Under a robot's wrist, a tube of up to 8 mm for the customer's tool has to be guided forward, close to the housing, and free to slide as the wrist bends. The housing offers a flat pad, 58 wide across the arm and 17 long, with two M5 threads 22 to either side of the middle and 9 behind its front edge. Nothing may stand forward of that edge, where a cap is removed for service. The guide turns with the wrist at up to 410°/s, so it should be light, and the tube's pull is small. Build 1,500 a year, for a cell with dust and drips.

The tube runs in a plain hole of 9, so it slides but doesn't flap. The hole's centre lies 8 from the pad, which keeps 3.5 of metal under it. Square mouths would scrape the tube as it slides and bends, and tumbling hardly blunts them, so both are rounded to a radius of 1; that still leaves 2.5 under the hole at its ends.

The block is 58 wide like the pad and 14 long, and ends flush with the pad's front edge. Its two 5.5 screw holes therefore lie 9 from the front and 5 from the back. At the screws it is 12 high. In the middle it rises to 17, because the tube's hole reaches 12.5 and would break out of a plain 12 mm bar; 4.5 remains above it. The slopes between are rounded, so a loose line has no corner to catch on.

Aluminium 6061-T6 keeps it light. The profile is milled from plate, the mouths of the tube's hole are rounded from either side, and the screw holes are drilled on edge. A mould for a part this simple would take long to repay at this number. It is tumbled and painted.

CAD program (FreeCAD, mm):

```python
"""Tube block. The pad lies at y = 0 and its middle at x = 0; z runs forward from the block's back at 0 to the pad's front edge at 14. So UP here is forward, and LEFT is away from the housing."""

import math
import FreeCAD as App
import Part
from FreeCAD import Vector

BRACKET_X = (73, 87)
CLEARANCE = {3: 3.4, 4: 4.5, 5: 5.5, 6: 6.6, 8: 9, 10: 11}
UP, LEFT = Vector(0, 0, 1), Vector(0, 1, 0)


def outline(points):
    """A polygon; a third number rounds that corner."""
    ends, arcs = [], []
    for before, corner, after in zip(points[-1:] + points[:-1], points, points[1:] + points[:1]):
        here = Vector(*corner[:2])
        if len(corner) == 2:
            ends.append((here, here))
            arcs.append(None)
            continue
        radius = corner[2]
        back = (Vector(*before[:2]) - here).normalize()
        ahead = (Vector(*after[:2]) - here).normalize()
        half = back.getAngle(ahead) / 2
        start = here + back * (radius / math.tan(half))
        end = here + ahead * (radius / math.tan(half))
        middle = here + (back + ahead).normalize() * (radius / math.sin(half) - radius)
        ends.append((start, end))
        arcs.append(Part.Arc(start, middle, end).toShape())
    edges = []
    for k, arc in enumerate(arcs):
        if arc:
            edges.append(arc)
        edges.append(Part.LineSegment(ends[k][1], ends[(k + 1) % len(ends)][0]).toShape())
    return Part.Face(Part.Wire(edges))


BRACKET_SPAN = 44
BRACKET_HOLE = 5
MOUTH_ROUND = 1  # at both ends of the tube's hole, so that they don't scrape the tube
BRACKET_WIDTH = BRACKET_X[1] - BRACKET_X[0]


def symmetric(half):
    return outline(half + [(-x, *rest) for x, *rest in reversed(half)])


def tube_block_view():
    return symmetric([(29, 0), (29, 12, 2), (14, 12, 6), (8, 17, 6)])


view = tube_block_view()
height = BRACKET_WIDTH
cuts = [Part.makeCylinder(9 / 2, height + 2, Vector(0, 8, -1), UP)]
cuts += [Part.makeCylinder(CLEARANCE[5] / 2, 12 + 2, Vector(x, -1, BRACKET_HOLE), LEFT) for x in (BRACKET_SPAN / 2, -BRACKET_SPAN / 2)]

piece = view.extrude(UP * height).cut(cuts)
mouths = [e for e in piece.Edges if isinstance(e.Curve, Part.Circle) and abs(e.Curve.Radius - 9 / 2) < 1e-6]
piece = piece.makeFillet(MOUTH_ROUND, mouths)

result = piece
Part.show(result)
```
